The bowl of a benchtop spin coater stands on a flat sheet-metal deck with electronics under it. This part stops spilt liquid from creeping under the bowl and into the deck's openings.

Positions are from the spindle's axis, angles anticlockwise from the right, seen from above.
- Bowl: 240 mm across, with a 1 mm chamfer round its flat underside.
- Gap between bowl and deck: 1 mm, set by eight round spacers, 9 mm across, at 90 mm radius, every 45° from 0°. They must stay put while the bowl is lowered.
- Openings to protect: a 60.4 mm central hole, the screw holes inside the spacers, and four nuts, 11 mm across and 4 mm high, at (±34, ±50) mm. The nuts stand up into recesses in the bowl's underside, 14 mm across and 6 mm deep.
- Two switch collars, 7 mm across, pass through at 114 mm radius, at 135° and 315°. Their deck holes have their own seals below.
- Liquids: photoresist, isopropanol. Room 10 to 40 °C.
- 300 a year.

The gap is only 1 mm, and the ring covers about 285 cm². Solid rubber would need a large force to close over that area, so I use closed-cell EPDM sponge. A 1.5 mm sheet is squeezed by a third, down to the spacers.

The outside is 238 mm, which is the bowl's flat underside within its chamfer. The recesses over the deck nuts reach out to √(34² + 50²) + 7 = 67.5 mm from the axis. The bore is therefore 140 mm, so the ring starts at 70 mm and runs unbroken round nuts and central hole.

The eight spacer holes are 8.7 mm. They grip the 9 mm spacers, which then can't slide away during fitting.

The two collar holes are 7 mm and leave only 1.5 mm of sponge to the outer edge. That is acceptable because those deck holes are sealed from below.

The flat shape is laser cut from sheet, which needs no tool at 300 a year.

The part in build123d (millimetres):

```python
"""Bowl gasket."""

from math import cos, radians, sin
from build123d import *

GASKET_T = 1.5
BOWL_SPACER = (4.3, 9)
SPACER_GRIP = 0.3
GASKET_D = 238
GASKET_BORE = 140
BOWL_SCREW_R = 90
BOWL_SCREW_COUNT = 8
REED_R, REED_ANGLE = 114, 135  # the two switch collars, opposite each other
REED_COLLAR_D = 7
CUT = Mode.SUBTRACT


def bolt_circle(radius, start=0, count=4):
    return [(radius * cos(radians(start + k * 360 / count)), radius * sin(radians(start + k * 360 / count))) for k in range(count)]


BOWL_SCREWS = bolt_circle(BOWL_SCREW_R, count=BOWL_SCREW_COUNT)
REEDS = bolt_circle(REED_R, REED_ANGLE, 2)

with BuildPart() as gasket:
    with BuildSketch():
        Circle(GASKET_D / 2)
        Circle(GASKET_BORE / 2, mode=CUT)
        with Locations(BOWL_SCREWS):
            Circle((BOWL_SPACER[1] - SPACER_GRIP) / 2, mode=CUT)
        with Locations(REEDS):
            Circle(REED_COLLAR_D / 2, mode=CUT)
    extrude(amount=GASKET_T)

result = gasket.part
```
